Four of these link the wheel drives of a rover to its suspension pivots, so eight are needed a year. Distances run along the line from pivot to wheel axis, which is 195.7 mm long.

- Pivot end: a socket 12.2 mm wide, whose mouth is 68 mm from the pivot. The member starts at 48 mm. A 2 mm pin comes in from the inboard side at 58 mm.
- Wheel end: a 9.8 mm square spigot enters the member, reaching from 149.7 mm to the drive. A 2 mm pin comes in from the outboard side at 159 mm. The drive's round flange begins at 169.7 mm.
- A cable sleeve, 5.4 mm in diameter, runs through it.
- Loads at the wheel: 22 N across the member, 64 mm to one side of it, together with 2.5 N m of drive torque.
- Light, and proof against sand and damp.

Bending, twist and a cable inside all point to a closed tube, and socket and spigot ask for a square one. Stock 6063 tube, 12 mm outside with 1 mm walls, leaves a 0.1 mm gap for glue at both ends. It only needs sawing and drilling.

The worst place is the socket's mouth, 128 mm from the wheel axis. There the moment is 22 x 0.128 + 2.5 = 5.3 N m, and a section modulus of 149 mm³ gives 36 MPa. The offset wheel adds 1.4 N m of twist, about 6 MPa in shear. Both are far below what the alloy bears.

At 121 mm long it fills 20 mm of the socket and stops 0.7 mm short of the drive's flange. Each pin hole is 10 mm from its end and goes through one wall only, from the side on which that pin enters.

The model, in CadQuery:

```python
"""Arm. x runs along its axis towards the wheel, from its pivot end, 48 mm from the pivot; z points outboard."""

import cadquery as cq

ARM = 12
ARM_WALL = 1
ARM_CORNER = 0.5
ARM_L = 121
ARM_PIN = 2
PIN_FROM_END = 10

bore = cq.Workplane("YZ").rect(ARM - 2 * ARM_WALL, ARM - 2 * ARM_WALL).extrude(ARM_L)
pivot_pin = cq.Workplane("XY").moveTo(PIN_FROM_END, 0).circle(ARM_PIN / 2).extrude(-ARM)
wheel_pin = cq.Workplane("XY").moveTo(ARM_L - PIN_FROM_END, 0).circle(ARM_PIN / 2).extrude(ARM)

arm = (
    cq.Workplane("YZ")
    .rect(ARM, ARM)
    .extrude(ARM_L)
    .edges("|X")
    .fillet(ARM_CORNER)
    .cut(bore)
    .cut(pivot_pin)
    .cut(wheel_pin)
)

result = arm
```
